Three cable bundles enter a robot's base through a steel connector panel and then climb through the turning axis. They need strain relief that comes out together with the panel. Distances are from the panel's inner face, its vertical centreline and the base's underside.

- The bundles are Ø28, Ø52 and Ø39. They lie 110 mm to one side, on the centreline and 110 mm to the other side, with their undersides 41 mm up.
- Each is held by a cable tie 197 mm inside the panel.
- Allow 100 N at each tie, in any direction; the bundles work as the robot turns.
- The part passes through a window 396 mm wide whose lower edge is 30 mm up. From 59 mm inside the panel, the room is only 305 mm wide.
- The panel is 3.04 mm S235, held by screws 17 mm and 183 mm up. It has three connector cut-outs, each 35 mm wide with its lower edge 42 mm up, on the centreline and 116 mm to either side. Below each, two M4 screws come through the panel 33 mm up, 16 mm to either side of the cut-out's middle.
- Dry, dusty interior. 1,500 a year.

One flat shelf fixed to the panel supports all three bundles and travels with it. It is laser-cut from 4.76 mm S235, welded to the panel by its rear edge, and painted with it. Its top is at 41 mm, so its underside clears the window's edge by 6 mm.

The shelf is 308 mm wide at the panel for a long weld, and narrows to 268 mm. Without that taper it would foul the room's sides, 59 mm in.

Three fingers reach out under the bundles. Each has a 20 mm neck for the tie and a 30 mm head that stops the tie from slipping off when a cable pulls inwards. The open ends let the fitter pass a tie round easily.

The weld can't run unbroken: the connectors' cut-outs begin 1 mm above the shelf, and their screws lie just over 1 mm below it. Weld the shelf above and below with 3 mm fillets in four runs, from 23 to 93 mm and from 139 to 154 mm on each side of the centreline.

With 100 N down on every finger, the shelf sees 300 × 197 / (170 × 4.76² / 6) = 92 MPa at these 170 mm of weld. The thinner panel sees more. Its screws are 22 mm below the shelf and 144 mm above it, so 144/166 of the moment bends the panel above the shelf, where the cut-outs leave 203 mm of the shelf's width: 300 × 197 × 144/166 / (203 × 3.04² / 6) = 164 MPa. S235 yields at 235 MPa, so both bear an occasional pull of 100 N.

They wouldn't bear it at every turn of the robot. Beside a fillet weld, steel cracks in time if its stress swings by more than about 60 MPa, which the panel reaches when the pull at each tie swings by 60/164 × 100 = 37 N. That swing is not yet known: measure it on the first robot, over its whole turn. If it is greater, the panel must be 4.76 mm thick too. It then sees 164 × (3.04/4.76)² = 67 MPa at 100 N, and the shelf's 92 MPa sets the limit, at 60/92 × 100 = 65 N.

The part in CadQuery (millimetres):

```python
"""Tie shelf. Each finger has a head that keeps its tie on.

x is 0 on the robot's turning axis, 427 mm inside the panel's inner face; z is 0 on the shelf's underside, 36.24 mm above the base's.
"""

import cadquery as cq

BOX_X = -425
GASKET_T = 2
TIE_X = -230
TIE_SHELF_T = 4.76
TIE_FINGERS = (-110, 0, 110)

panel, root, half = BOX_X - GASKET_T, TIE_X - 24, TIE_FINGERS[-1] + 24
# (x, y) corners; a third number rounds that corner.
finger = [(root, 10, 3), (TIE_X + 10, 10), (TIE_X + 14, 15, 2), (TIE_X + 22, 15, 3)]
fingers = [(x, y + side * wide, *radius) for y in TIE_FINGERS for side in (-1, 1) for x, wide, *radius in finger[::-side]]
points = [(panel, -half - 20), (root, -half, 5), *fingers, (root, half, 5), (panel, half + 20)]

shelf = cq.Workplane("XY").polyline([point[:2] for point in points]).close().extrude(TIE_SHELF_T)
for x, y, radius in (point for point in points if len(point) == 3):
    corner = cq.selectors.NearestToPointSelector((x, y, TIE_SHELF_T / 2))
    shelf = shelf.edges("|Z").edges(corner).fillet(radius)

result = shelf
```
